A thumb will press this part to release a power module from its rack. It goes on the end of a steel spring leaf.

Take the point where the leaf's tongue begins as zero. The tongue is 0.76 mm thick, 12 mm high and 11 mm long, with its tip corners cut off by 1 mm. On the side away from the thumb it has a stiff lance, 3 mm wide and 3.5 mm long, which rises 0.55 mm. The lance's free end is 2.9 mm from zero and faces back toward the leaf. The cap should be pushed on by hand and stay on without glue.

The thumb gives up to 20 N, square to the tongue's flat side. The cap may reach 26 mm from zero. Indoor use, beside mains equipment, so the material must resist flame. 100,000 a year.

This is a small moulding in flame-retardant PC-ABS, made in two mould halves with a slide that forms the pocket.

The cap is 20 mm long, 18 mm high and 3.2 mm thick. The pocket is 11.3 mm deep and 0.25 mm larger than the tongue at its mouth, and it narrows slightly inward. That frees the slide and takes up the play as the cap goes on. It leaves walls of 1.1 mm on the flat sides.

A window in the wall away from the thumb takes the lance. The steel lance is too stiff to give, so this wall bulges by about 0.3 mm as the cap slides over it. The wall then springs back, and the lance's free end stands behind the window's edge with 0.3 mm of play. The bulge strains the wall by about 3%, close to the 4% or so at which PC-ABS yields, but only once, as the cap goes on.

Beyond the tongue the cap is solid. With 20 N at its very tip, the bending stress there is about 6 MPa, so no ribs are needed. The thumb's side has three curved ridges, 0.25 mm high, for grip, and the edges are rounded to 0.7 mm.

The part in CadQuery (millimetres):

```python
"""Thumb cap. Its origin is the middle of the pocket's mouth."""

import math

import cadquery as cq

T = 0.76                          # the tongue's thickness
CAP_Y = -8.8
CAP_L = 20
CAP_H = 18
CAP_T = 3.2
TONGUE_L = 11
TONGUE_H = 12
LANCE_Y = -15.2
LANCE = (3, 3.5)


def block(x0, x1, y0, y1, z0, z1):
    return cq.Workplane("XY").box(x1 - x0, y1 - y0, z1 - z0, centered=False).translate((x0, y0, z0))


def cap_pocket():
    return cq.Workplane("XZ").rect(T + 0.25, TONGUE_H + 0.25).extrude(TONGUE_L + 0.3, taper=0.55)


def grip_rib(y, sag=2.5, half=6, width=0.7):
    """Curved rib on the cap's face, with round ends."""
    r = (half**2 + sag**2) / (2 * sag)
    a = math.asin(half / r)
    w = width / 2
    yc = y + r
    ye, ze = y + sag, half
    yo, zo = yc - (r + w) * math.cos(a), (r + w) * math.sin(a)
    yi, zi = yc - (r - w) * math.cos(a), (r - w) * math.sin(a)
    yt, zt = ye + w * math.sin(a), ze + w * math.cos(a)
    return (
        cq.Workplane("YZ", origin=(CAP_T / 2, 0, 0))
        .moveTo(yo, -zo)
        .threePointArc((y - w, 0), (yo, zo))
        .threePointArc((yt, zt), (yi, zi))
        .threePointArc((y + w, 0), (yi, -zi))
        .threePointArc((yt, -zt), (yo, -zo))
        .close()
        .extrude(0.25)
    )


cap = (
    cq.Workplane("XY")
    .box(CAP_T, CAP_L, CAP_H)
    .translate((0, -CAP_L / 2, 0))
    .edges("|X").fillet(1.5)
    .faces("|X").edges().fillet(0.7)
)
for y in (-5.5, -11, -16.5):
    cap = cap.union(grip_rib(y))
cap = cap.cut(cap_pocket())
lance = LANCE_Y - CAP_Y
cap = cap.cut(
    block(-CAP_T, 0, lance - 0.5, lance + LANCE[1] + 0.3, -LANCE[0] / 2 - 0.5, LANCE[0] / 2 + 0.5)
)   # window

result = cap
```
